This closes the gear case of a swinging wheel arm and carries the outer end of its pivot. One design serves left and right: 200,000 a year.

Take the pivot axis as x = 0 and the case's rim as z = 0, outward positive, in mm. The axle is at x 60.2. The case's outline wraps radii of 16 at the pivot and 24 at the axle, with a 2 wall. Its screws, 2.2 diameter, are at (19, ±15) and (80.7, ±14.5).

Gear pins of 2 diameter at x 14 and 35 stand 2 above the rim, give or take the 0.5 that ISO 2338 allows on their length. The axle's bush, 8 × 11 × 6, spans z −4 to 2 and takes about 30 N; the 7.8 axle ends level with it. The output gear's shoulder ends at z −4.2. The gear at x 35 has teeth 34.6 across from z −5 to −0.6, and the hubs on both gear pins end at −0.3. The lid also keeps the motor's pinion on its shaft: the pinion's hub, 4.8 across on the pivot axis, ends at z −0.4.

The pivot turns in an 8.3 saddle from z 4.9 to 7, under up to 18 N. The raised arm rests on a stop above the axle with 10 N. Hair and grit must stay out.

The pivot turns in a plastic saddle without grease, so I choose acetal for its low friction. At this number it is injection moulded, with every seat open along z.

The plate is 2 mm thick. A short lip under each end finds the case with 0.3 mm of play. The pivot is an 8 mm stub on an 11.5 mm base. A 3.4 mm core thins the stub's wall to 2.3 mm, but the base keeps 4 mm, twice the plate, so it cools last and may sink; the 0.6 mm between base and saddle allows that. The thin plate would flex under the stub's 18 N, so three ribs spread from it, two of them toward the nearest screws.

The bush presses 6 mm deep into a 10.9 mm bore, against a lip that keeps it from walking out. Its boss ends 0.2 mm short of the gear's shoulder. Blind 2.05 mm seats under small caps hold the gear pins and keep dirt out. The longest pins stand 2.5 mm above the rim, and would hold the lid 0.4 mm open if the seats were only 2.1 mm deep. So the seats are 2.6 mm deep, and their caps 1.8 mm high. An open hole in the lip over the bush would let grit into the 0.1 mm gap round the axle. So a cap 1 mm thick closes it, 0.5 mm clear of the axle's end, which is more than the gear's 0.2 mm of play. The lid is symmetrical about the line from pivot to axle, so it fits both arms.

The model, in CadQuery:

```python
"""Arm lid. Here z starts at the back of the case, so the rim, z = 0 in the brief, lies at z = 14."""

import math
import cadquery as cq

DRAFT = 0.7
SMALL_CLEAR = 2.4
SMALL_BOSS = 4.6
LEAD_IN = 0.4  # chamfer at the mouth of a bore, and on what enters it
PRESS = 0.1
MOTOR_PINION, FIRST_WHEEL = (0.5, 12, 0.3), (0.5, 44, -0.3)
FIRST_PINION, SECOND_WHEEL = (0.7, 12, 0.3), (0.7, 48, -0.3)
SECOND_PINION, OUTPUT_WHEEL = (0.8, 13, 0.3), (0.8, 50, -0.3)
CASE_DEPTH = 14
CASE_TOP = 16
BUSH = (8, 11, 6)  # a bush is pressed home on its lip


def centres(a, b):
    return a[0] * (a[1] + b[1]) / 2


PIN_1 = centres(MOTOR_PINION, FIRST_WHEEL)
PIN_2 = PIN_1 + centres(FIRST_PINION, SECOND_WHEEL)
ARM_L = PIN_2 + centres(SECOND_PINION, OUTPUT_WHEEL)
ARM_R = (16, 24)  # round the pivot, round the axle
ARM_SCREWS = [(x, s * y) for x, y in ((19, 15), (ARM_L + 20.5, 14.5)) for s in (-1, 1)]
TRUNNION_D = 8


def discs(points, d, z0, z1, angle=0):
    """Discs at z0, extruded to z1, and narrowing on the way by the angle."""
    return cq.Workplane("XY", origin=(0, 0, z0)).pushPoints(points).circle(d / 2).extrude(z1 - z0, taper=angle)


def polar(r, angle, about=(0, 0)):
    return about[0] + r * math.cos(angle), about[1] + r * math.sin(angle)


def hull(a, b, z):
    """The outline, at z, of a belt laid round two circles (x, y, r)."""
    way = math.atan2(b[1] - a[1], b[0] - a[0])
    lean = math.acos((a[2] - b[2]) / math.dist(a[:2], b[:2]))
    return (
        cq.Workplane("XY", origin=(0, 0, z))
        .moveTo(*polar(a[2], way + lean, a))
        .threePointArc(polar(a[2], way + math.pi, a), polar(a[2], way - lean, a))
        .lineTo(*polar(b[2], way - lean, b))
        .threePointArc(polar(b[2], way, b), polar(b[2], way + lean, b))
        .close()
    )


def arm_plan(inset=0.0):
    return hull((0, 0, ARM_R[0] - inset), (ARM_L, 0, ARM_R[1] - inset), CASE_DEPTH)


axle = [(ARM_L, 0)]
pivot = [(0, 0)]
pins = [(PIN_1, 0), (PIN_2, 0)]

plate = arm_plan().extrude(CASE_TOP - CASE_DEPTH).union(
    discs(ARM_SCREWS[2:], SMALL_BOSS + 0.6, CASE_DEPTH, CASE_TOP)
)

rim = (
    arm_plan(2.3).extrude(-1.2)
    .cut(arm_plan(3.4).extrude(-1.2))
    .cut(discs(ARM_SCREWS, 7, CASE_DEPTH, CASE_DEPTH - 1.2))
    .cut(
        cq.Workplane("XY", origin=((PIN_1 + 8 + ARM_L + 4) / 2, 0, CASE_DEPTH))
        .rect(ARM_L - PIN_1 - 4, 60)
        .extrude(-1.2)
    )
)

trunnion = discs(pivot, TRUNNION_D, CASE_TOP + 2.3, CASE_TOP + 5).faces(">Z").edges().chamfer(LEAD_IN)

body = (
    plate.union(rim)
    .union(discs(axle, 14.6, CASE_DEPTH, 10, DRAFT))
    .union(discs(pivot, 11.5, CASE_TOP, CASE_TOP + 2.3))
    .union(trunnion)
)

# Ribs that carry the trunnion's load to the screws, and a closed cap whose lip keeps the bush in, 0.5 clear of the axle's end
for x, y in ARM_SCREWS[:2] + [(PIN_1 + 3, 0)]:
    body = body.union(hull((0, 0, 2.5), (0.8 * x, 0.8 * y, 1), CASE_TOP).extrude(2))
body = body.cut(discs(pivot, 3.4, CASE_DEPTH, CASE_TOP + 3.2, DRAFT))
body = (
    body.union(discs(axle, 14.6, CASE_TOP, CASE_TOP + 1.5))
    .cut(discs(axle, BUSH[1] - PRESS, CASE_TOP - BUSH[2], CASE_TOP))
    .cut(discs(axle, BUSH[0] + 1, CASE_TOP, CASE_TOP + 0.5))
    .faces("<Z")
    .edges(cq.selectors.RadiusNthSelector(0))
    .chamfer(LEAD_IN)
)

# Blind seats for the gear pins, with room for pins that are 0.5 too long
body = (
    body.union(discs(pins, 4.6, CASE_TOP, CASE_TOP + 1.8))
    .cut(discs(pins, 2.05, CASE_DEPTH, CASE_TOP + 0.6))
    .edges(
        cq.selectors.BoxSelector(
            (PIN_1 - 2, -2, CASE_DEPTH - 0.1), (PIN_2 + 2, 2, CASE_DEPTH + 0.1), boundingbox=True
        )
    )
    .chamfer(0.5)
)

result = body.cut(discs(ARM_SCREWS, SMALL_CLEAR, CASE_DEPTH, CASE_TOP))
```
